- Wall that carries the deck of a mobile robot above its lower housing, and closes the space between them at the front and along one side.
- Datum: base centre at ground level; x across, y to the rear, z up.
- Stands on a sheet lid, top at z 244.5. The deck's underside is at z 382.
- Outer faces at y −270 in front and x −238 at the side.
- A wall of the same plan, turned half round, closes the other end and side.
- A laser scanner turns at (247, −282) with a head of 23 mm radius. It needs 270° of free view along both walls.
- Deck brackets inside the side wall: M5 threads at y ±170, z 287.
- Wires of a push button pass the front at x 0, z 336, in a grommet for a 16 mm hole.
- A person may lean on the deck with 300 N.
- 50 a year; in plain view.

A square corner would lie only 15 mm from the scanner's axis, inside its 23 mm head. So the front wall ends in a 45° flange that cuts 40 mm off the corner and leaves about 20 mm round the head. Both walls lie behind the scanner's axis, so its 270° stays open.

The part is one strip of 1.5 mm DC01 with two bends: 90° into the long side wall and 45° into the short flange. It is 137.5 mm high and fills the space between lid and deck, so the deck rests on its upper edge. The load is light: 300 N on 100 mm of edge is 300 / (100 × 1.5) = 2 MPa.

The side wall stops at y 229.5, just short of the other riser's flange. Two 5.5 mm holes take the deck's screws and one 16 mm hole the grommet. Sheet steel welds to the lid and takes paint.

CAD program (FreeCAD, mm):

```python
"""Front riser. Drawn with x across, y up from the ground and z to the front; z = 0 is the front wall's inner face, 268.5 ahead of the base's centre."""

import math
import FreeCAD as App
import Part
from FreeCAD import Vector

X, Y, Z = Vector(1, 0, 0), Vector(0, 1, 0), Vector(0, 0, 1)
CLEAR = {2: 2.4, 2.2: 2.6, 2.5: 2.9, 2.9: 3.4, 3: 3.4, 4: 4.5, 4.2: 4.8, 5: 5.5, 6: 6.6, 8: 9, 10: 11, 12: 13.5}
BASE_H = 384
SKIN = 1.5
TOP_Z = 243
DECK_Z = 299
DECK_T = 2
RISER_X, RISER_Y, RISER_CUT = 238, 270, 40
START_Z = 342
HANGER_Y, HANGER_Z = 170, DECK_Z - 12


def drill(at, along, d, depth):
    """A cutter that stands out 0.6 at both ends of the hole."""
    return Part.makeCylinder(d / 2, depth + 1.2, at - along * 0.6, along)


def riser_holes():
    return [drill(Vector(-RISER_X, HANGER_Z, SKIN - RISER_Y - y), X, CLEAR[5], SKIN) for y in (-HANGER_Y, HANGER_Y)]


def riser():
    """The white wall in the lidar gap, which carries the deck: one end and one side."""
    low, high, bend = TOP_Z + SKIN, BASE_H - DECK_T, 2 * SKIN
    left, right = bend - RISER_X, RISER_X - RISER_CUT - 1
    end = 2 * RISER_Y - RISER_CUT - bend - 0.5
    side = RISER_CUT * math.sqrt(2) - 2.5

    def spot(x, way, radius, angle, reach=0):
        """A point on the bend at x, or on the flange at this reach from the end of the bend."""
        a = math.radians(angle)
        return Vector(x + way * (radius * math.sin(a) + reach * math.cos(a)), low,
                      -SKIN + radius * math.cos(a) - reach * math.sin(a))

    def skin(radius):
        """One face of the sheet, from the end flange's edge to the side flange's edge."""
        a, b, c = [spot(left, -1, radius, angle) for angle in (90, 45, 0)]
        d, e, f = [spot(right, 1, radius, angle) for angle in (0, 22.5, 45)]
        first, last = spot(left, -1, radius, 90, end), spot(right, 1, radius, 45, side)
        edges = [Part.LineSegment(first, a).toShape(), Part.Arc(a, b, c).toShape(), Part.LineSegment(c, d).toShape(),
                 Part.Arc(d, e, f).toShape(), Part.LineSegment(f, last).toShape()]
        return edges, first, last

    outer, outer_first, outer_last = skin(2 * SKIN)
    inner, inner_first, inner_last = skin(SKIN)
    profile = Part.Wire(outer + [Part.LineSegment(outer_last, inner_last).toShape()]
                        + inner[::-1] + [Part.LineSegment(inner_first, outer_first).toShape()])
    sheet = Part.Face(profile).extrude(Y * (high - low))
    return sheet.cut(riser_holes() + [drill(Y * (START_Z - 6), Z, 16, SKIN)])


result = riser()
Part.show(result)
```
